Please design the tyre for the driven wheels of a small toy car, 60 mm across. It is driven from outside: a hard rim of 45 mm diameter with two flanges, 19 mm over both and 1.3 mm thick each, rolls on the tread. That rim's axis is 51 mm from the tyre's, so it presses in by 1.5 mm. Play and bending elsewhere use up about 1 mm of this, and 1 to 3 N must remain. More would load the bearings for nothing.

The tyre sits on a wheel 17 mm wide, with two lips of 46.4 mm diameter, each 1.2 mm wide. Just inside each lip is a seat of 44 mm diameter, 3.3 mm wide; between the two seats the wheel drops to about 41 mm. The tyre goes on by hand and must not creep while it passes 0.045 N m. In a hard start one tyre carries half of the 340 g car. It runs at 250 rpm on hard indoor floors. We need 80,000 a year.

Half a millimetre of squeeze has to give about 2 N, so the tyre needs a stiffness near 4 N/mm. Solid rubber would be far stiffer, so this is a hollow casing in natural rubber of 50 Shore A. The spring is its pair of sidewalls, 1.6 mm thick and bowed outwards. The crown is 3.5 mm thick, and 2 mm at the shoulders; the flanges run just outside these, over the tops of the sidewalls.

Two feet, each 3 mm wide, sit just inside the wheel's lips. They are moulded to 43 mm and stretched on to the 44 mm seat, about 2 per cent, which makes them grip. Going over the lips stretches them by 8 per cent, easy for this rubber.

The tyre is about 20 mm wide, a little wider than the driving rim, so both flanges land on it, just where its edges begin to round. Each shoulder has 28 notches 1 mm deep, and the two rows are staggered so that the flanges meet their notches in turn. The tyre is pressed and cured round a core, then peeled off it, which the open inside allows.

CAD program (CadQuery, mm):

```python
"""Tyre. A hollow casing with a thick crown, whose two feet are stretched over the wheel's lips; the notches of the two shoulders are staggered.

Its sidewalls bow out and give under the driving rim's flanges: after the play and bending elsewhere, they press with about 2 N."""

import math
import cadquery as cq

PLAY = 0.1
TYRE_D, TYRE_WIDTH, TYRE_RIM_WIDTH = 60, 20, 17
TYRE_CROWN, TYRE_SHOULDER, TYRE_SIDE, TYRE_FOOT = 3.5, 2, 1.6, 3  # in 50 Shore A the bowed sidewalls are the drive's spring, about 4 N a millimetre
TREAD_NOTCHES, NOTCH_WIDTH, NOTCH_LENGTH, NOTCH_DEPTH = 28, 2.4, 8, 1
TYRE_LIP_R = 23.2
TYRE_SEAT_R = 22
TYRE_STRETCH, TYRE_HEEL_R, TYRE_GROOVE = 0.5, TYRE_LIP_R + PLAY, TYRE_RIM_WIDTH / 2 - 1.25  # where its feet sit round the wheel's lips
TYRE_BOW_R = 25.6


def profile(points, plane="XZ"):
    """A closed outline through (u, v) or (u, v, corner radius)."""
    outline = cq.Workplane(plane)
    for i, (before, here, after) in enumerate(zip(points[-1:] + points[:-1], points, points[1:] + points[:1])):
        at, radius = cq.Vector(*here[:2]), here[2] if len(here) == 3 else 0
        back, on = (cq.Vector(*before[:2]) - at).normalized(), (cq.Vector(*after[:2]) - at).normalized()
        half = back.getAngle(on) / 2
        start = at + back * (radius / math.tan(half))
        outline = outline.lineTo(start.x, start.y) if i else outline.moveTo(start.x, start.y)
        if radius:
            middle = at + (back + on).normalized() * (radius / math.sin(half) - radius)
            end = at + on * (radius / math.tan(half))
            outline = outline.threePointArc((middle.x, middle.y), (end.x, end.y))
    return outline.close()


def turned(points):
    return profile(points).revolve(360, (0, 0, 0), (0, 1, 0))


def around(tool, start_angle=0):
    return cq.Workplane("XY").polarArray(0, start_angle, 360, TREAD_NOTCHES).eachpoint(lambda loc: tool.val().moved(loc))


r, edge, lip, seat = TYRE_D / 2, TYRE_WIDTH / 2, TYRE_RIM_WIDTH / 2, TYRE_SEAT_R - TYRE_STRETCH
heel, groove, bow = TYRE_HEEL_R, TYRE_GROOVE, TYRE_BOW_R
side = [(r, edge - 0.4, 2), (bow, edge + 0.2, 3), (heel, lip), (heel, groove), (seat, groove), (seat, groove - TYRE_FOOT), (heel + TYRE_SIDE, groove - TYRE_FOOT, 0.5),
        (heel + TYRE_SIDE, lip - TYRE_SIDE / 2, 0.4), (bow + 0.3, edge + 0.15 - TYRE_SIDE, 2), (r - TYRE_SHOULDER, edge - 0.15 - TYRE_SIDE, 0.8),
        (r - TYRE_SHOULDER, groove, 0.5), (r - TYRE_CROWN, groove - 1.5, 1)]
notch = (
    cq.Workplane("YZ")
    .workplane(offset=r - NOTCH_DEPTH)
    .center(0, edge)
    .slot2D(2 * NOTCH_LENGTH, NOTCH_WIDTH, 90)
    .extrude(2 * NOTCH_DEPTH)
)
tyre = (
    turned([*side, *[(p[0], -p[1], *p[2:]) for p in reversed(side)]])
    .cut(around(notch))
    .cut(around(notch.mirror("XY"), 180 / TREAD_NOTCHES))
)

result = tyre
```
